In the forearm of a small robot, this part joins the elbow servo's holder to the post that carries the hand. Take the elbow axis as datum, with x along the forearm and z up. The holder's flat underside is at z = −14, with four M3 clearance holes on a 14 mm circle centred at x = 20. The same screws clamp a backing plate under this part, from x = 9 to 38: 2 mm aluminium 5052-H32, 24 mm wide, with the same four holes and an 8 mm hole between them. The post's axis is at z = 0. Its 20 mm flange has its face at x = 44, with four M3 threads on a 14 mm circle and a pilot of 7.8 mm, 1.5 mm long. Servo and holder fill the space up to x = 39.5. If the hand jams, the stalled elbow puts 14 N on it at x = 136, which the post passes on. One goes into each arm, 1,000 a year.

The two faces to join stand at right angles, so one bend does the job. I use 2 mm aluminium 5052-H32, 24 mm wide, laser-cut, bent on the brake and anodised black.

The foot lies under the holder from x = 8 to the bend, and the upright's outer face is at x = 44. Its inner face at 42 mm leaves 2.5 mm to the servo's holder. Button heads 1.65 mm high fit in there, so the post's screws go in from behind, before the holder is fitted.

The weakest section is the foot at x = 20, where the 8 mm hole and two screw holes leave 9.6 mm of the width. The moment there is at most 14 × 116 = 1,624 N mm. On 9.6 x 2 mm that is 254 MPa, against a yield strength of about 190, so the foot must not be fitted without the backing plate. The plate has the same section and takes half the moment, which leaves 127 MPa. The upright has the same holes, but there the post's flange stiffens it.

Each face has an 8 mm hole inside its four screw holes. The upright's takes the post's 7.8 mm pilot and centres it. The upright's top is rounded to 12 mm about the post's axis.

The part in CadQuery (millimetres):

```python
"""L bracket. In the forearm's frame: the foot under the elbow bracket, the upright in front of the servo."""

import cadquery as cq

SHEET, BEND_R = 2, 2
M3_CLEAR, HORN_PCD, PIVOT_D = 3.2, 14, 8
HORN_HOLES = [(HORN_PCD / 2, 0), (0, HORN_PCD / 2), (-HORN_PCD / 2, 0), (0, -HORN_PCD / 2)]
BRACKET_DROP = 14
L_W, L_HEEL, L_FACE = 24, 8, 44
SERVO_OFFSET = 10
J2_BACK = 2 * SERVO_OFFSET


def horn_pattern(plane, middle=PIVOT_D):
    return plane.circle(middle / 2).pushPoints(HORN_HOLES).circle(M3_CLEAR / 2)


L_SOLE = -BRACKET_DROP - SHEET

# The bent sheet, up to the centre of the horn
bracket = (
    cq.Workplane("XZ")
    .moveTo(L_HEEL, L_SOLE)
    .lineTo(L_FACE - SHEET - BEND_R, L_SOLE)
    .tangentArcPoint((L_FACE, L_SOLE + SHEET + BEND_R), relative=False)
    .lineTo(L_FACE, 0)
    .lineTo(L_FACE - SHEET, 0)
    .lineTo(L_FACE - SHEET, -BRACKET_DROP + BEND_R)
    .tangentArcPoint((L_FACE - SHEET - BEND_R, -BRACKET_DROP), relative=False)
    .lineTo(L_HEEL, -BRACKET_DROP)
    .close()
    .extrude(L_W / 2, both=True)
)

# The round top of the upright
top = (
    cq.Workplane("YZ", origin=(L_FACE - SHEET, 0, 0))
    .moveTo(-L_W / 2, 0)
    .threePointArc((0, L_W / 2), (L_W / 2, 0))
    .close()
    .extrude(SHEET)
)

bracket = bracket.union(top).faces("<X").edges("|Z").fillet(3)

result = (
    bracket
    .cut(horn_pattern(cq.Workplane("YZ")).extrude(L_FACE))
    .cut(horn_pattern(cq.Workplane("XY", origin=(J2_BACK, 0, L_SOLE))).extrude(SHEET))
)
```
